Two plastic belt wheels sit side by side on a robot's axle, and four of these parts, on a 52 mm circle, drive both and keep them apart. Seen from the axle flange's face, the wheel hubs lie at 0 to 17 mm and 43 to 60 mm, each with a reamed 12 mm hole. The flange has a recess 9 mm wide and 2 mm deep round an M6 thread. A tie plate lies on the far end at 60 mm, and an M6 screw runs through everything. The four together pass 60 N m at peak, possibly all to one wheel. The plastic must not be clamped by the screw, as it would creep. Mud and water reach the part. The yearly need is 960.

Each one carries 60 / (4 × 0.026) = 577 N. Spread over 12 × 17 mm of plastic hub that is 2.8 MPa, low enough for a wheel that reverses often.

The screw's force has to pass the plastic by, so the part is a 60 mm tube that stands on the flange and bears the tie plate. It is turned from 7075 bar and drilled 6.6 mm through.

- A 9 mm spigot, 1.8 long, centres it in the flange and stops 0.2 mm short of the recess's floor, so the shoulder seats first.
- Two lengths of 12 mm, less 0.04 for slip, fit the hubs.
- A 15 mm collar from 17.2 to 42.8 mm spaces the wheels and leaves each hub 0.2 mm of play.

A collar from 17 to 43 mm would leave the 17 mm hubs no play. Warmed by 40 °C, an acetal hub grows 17 × 40 × 0.00009 = 0.06 mm more than the sleeve, and the screw would then clamp it after all. The 0.2 mm of play also covers a hub that is 0.1 mm too thick.

Small chamfers lead the ends into the reamed holes. The black anodic coat resists the wet.

The model, in FreeCAD:

```python
"""Drive sleeve."""

import FreeCAD as App
import Part
from FreeCAD import Vector

CLEAR = {3: 3.4, 4: 4.5, 5: 5.5, 6: 6.6, 8: 9}
SLIP = 0.04
TRACK_X = 214
FLIPPER_X = 276
WHEEL_W = 36
WHEEL_SEAT = 17
SLEEVE_D, SLEEVE_COLLAR_D, SLEEVE_SPIGOT = 12, 15, (9, 2)
HUB_PLAY = 0.2  # along the sleeve, so that the screw doesn't clamp a warm or thick hub


def half_section(*points):
    """The half section (diameter, z) of a turned piece; a third number chamfers that corner."""
    corners, path = [Vector(p[0] / 2, 0, p[1]) for p in points], []
    for k, p in enumerate(points):
        here, others = corners[k], (corners[k - 1], corners[(k + 1) % len(points)])
        path += [here + (other - here).normalize() * p[2] for other in others] if len(p) > 2 else [here]
    return Part.Face(Part.makePolygon(path + path[:1]))


def make_drive_sleeve():
    """Spigoted into the axle's flange and screwed down metal to metal. It drives both sprockets by reamed holes, and its collar spaces them"""
    d, spigot, far = SLEEVE_D - SLIP, SLEEVE_SPIGOT[0] - SLIP, FLIPPER_X - TRACK_X - WHEEL_W + WHEEL_SEAT
    start, end = 0.2 - SLEEVE_SPIGOT[1], far + WHEEL_SEAT
    bore = CLEAR[6]
    section = half_section((bore, start), (spigot, start, 0.3), (spigot, 0), (d, 0, 0.3), (d, WHEEL_SEAT + HUB_PLAY), (SLEEVE_COLLAR_D, WHEEL_SEAT + HUB_PLAY), (SLEEVE_COLLAR_D, far - HUB_PLAY),
                           (d, far - HUB_PLAY), (d, end, 0.3), (bore, end))
    return section.revolve(Vector(0, 0, 0), Vector(0, 0, 1), 360)


result = make_drive_sleeve()
Part.show(result)
```
